Design the rod-side end cap of a 160 mm air cylinder, 120 a year.

Take the tube's end face as zero, inward positive. The tube is 175 outside, threaded M164 x 2 to a depth of 17, and has a smooth 160 bore from 24 inward. A 19 mm air hole opens in that bore from 33.5 to 52.5 and must stay free. It leads to a breather, so the rod's side of the piston holds no pressure and the rod needs no seal.

The cap guides and wipes a 40 mm rod through a pressed bush, 46 outside and 40 long, and a wiper 48 x 6. It seals the tube with a 154 x 3.5 O-ring. A rubber bumper, 120 outside and 8 thick, is glued to its inner face, which must lie at 44. The piston can push on it with 6 kN. Outside, the rod's end fitting comes to 51 mm from the tube's face.

The cap is turned from 6061-T6. Thread, O-ring land and bush seat share one axis, which keeps the rod in line with the tube.

A 4 mm rim of 175 stops on the tube's end. Behind it come 12 mm of M164 thread and a land of 159.8. The O-ring groove is 154.4 across, so the 3.5 mm cord is squeezed to 2.8. The land ends at 32, just before the air hole. From there the nose is only 140 across, which leaves a 10 mm ring for the air and still backs the whole bumper.

The bush seat is 46 across and 40 deep from inside, against a shoulder with a 41 mm opening. A gland 56 across stands 15 mm out from the rim and holds the wiper, well short of the rod's end fitting. The outer face also has four M10 holes on a 60 mm square.

The part in build123d (millimetres):

```python
"""Front cap. z = 0 is the rim's outer face, 4 mm outside the tube's end face; z runs inward."""

from collections import namedtuple
from build123d import *

CYL_D = 175
BORE = 160
CAP_L = 48
CAP_RIM = 4
CAP_THREAD = 164
CAP_NOSE = 140
CAP_THREAD_Z, CAP_GROOVE_Z, CAP_LAND_Z = (8, 20), 28, 36
CAP_SQUARE, GLAND_D, GLAND_L = 60, 56, 15
GROOVE_W = 4.7
CAP_GROOVE_D = 154.4
ROD_D = 40
ROD_THREAD = 30
ROD_BUSH_D, ROD_BUSH_L, WIPER_D, WIPER_W = 46, 40, 48, 6
G34, G12, G38, G18 = (26.441, 1.814), (20.955, 1.814), (16.662, 1.337), (9.728, 0.907)  # ISO 228 pipe threads: diameter, pitch
COARSE = {5: 0.8, 6: 1, 8: 1.25, 10: 1.5, 12: 1.75, 16: 2, 20: 2.5}
CORE = {5: 4.2, 6: 5, 8: 6.8, 10: 8.5, 12: 10.2, 16: 14, 20: 17.5, ROD_THREAD: 28, G34[0]: 24.5, G12[0]: 19, G38[0]: 15.25, G18[0]: 8.8}
Z = Vector(0, 0, 1)
Drilled = namedtuple("Drilled", "at along d depth blind thread pitch thread_depth sink ream", defaults=(False, 0, 0, 0, 0, False))


def tapped(at, along, thread, depth, blind=False, pitch=0):
    """A tapped hole; a blind one is drilled two pitches beyond its thread."""
    pitch = pitch or COARSE[thread]
    return Drilled(at, along, CORE[thread], depth + 2 * pitch * blind, blind, thread, pitch, depth)


def half_section(*corners):
    """The sketch of a turned piece from its corners: (diameter, z) or (diameter, z, chamfer)."""
    points = [Vector(c[0] / 2, c[1]) for c in corners]
    rim = []
    for k, (corner, here) in enumerate(zip(corners, points)):
        beside = points[k - 1], points[(k + 1) % len(points)]
        rim += [here + (p - here).normalized() * corner[2] for p in beside] if corner[2:] else [here]
    with BuildSketch(Plane.XZ) as section:
        Polygon(*rim, align=None)
    return section.sketch


def drill(holes):
    """Takes the holes out of the piece that is being built."""
    for h in holes:
        mouth = h.thread or h.d
        corners = [(0, 0), (h.sink, 0), (mouth, (h.sink - mouth) / 2)] if h.sink else [(0, 0), (mouth, 0)]
        if h.thread:
            corners += [(h.thread, h.thread_depth)] + [(h.d, h.thread_depth)] * (h.depth > h.thread_depth)
        corners += [(h.d, h.depth)] * (h.depth > h.thread_depth) + [(0, h.depth + 0.3 * h.d * h.blind)]
        place = Plane(h.at, z_dir=h.along)
        revolve(place * half_section(*corners), Axis(h.at, h.along), mode=Mode.SUBTRACT)


def cap_rim():
    """The cap's outside, from the rim inward: flange, relief, thread, land with its O-ring groove, and nose."""
    (start, stop), land, relief = CAP_THREAD_Z, BORE - 0.2, CAP_THREAD - 3
    return [(CYL_D, 0, 0.5), (CYL_D, CAP_RIM), (relief, CAP_RIM), (relief, start), (CAP_THREAD, start), (CAP_THREAD, stop, 1.5), (land, stop),
            (land, CAP_GROOVE_Z), (CAP_GROOVE_D, CAP_GROOVE_Z), (CAP_GROOVE_D, CAP_GROOVE_Z + GROOVE_W), (land, CAP_GROOVE_Z + GROOVE_W),
            (land, CAP_LAND_Z, 1), (CAP_NOSE, CAP_LAND_Z), (CAP_NOSE, CAP_L, 1)]


FRONT_CAP_HOLES = [tapped((x * CAP_SQUARE / 2, y * CAP_SQUARE / 2, 0), Z, 10, 16, True) for x in (-1, 1) for y in (-1, 1)]

seat, web = CAP_L - ROD_BUSH_L, ROD_D + 1
with BuildPart() as cap:
    revolve(half_section((WIPER_D, -GLAND_L, 0.5), (GLAND_D, -GLAND_L, 1), (GLAND_D, 0), *cap_rim(), (ROD_BUSH_D, CAP_L, 1), (ROD_BUSH_D, seat),
                         (web, seat),
                         (web, WIPER_W - GLAND_L), (WIPER_D, WIPER_W - GLAND_L)), Axis.Z)
    drill(FRONT_CAP_HOLES)

result = cap.part
```
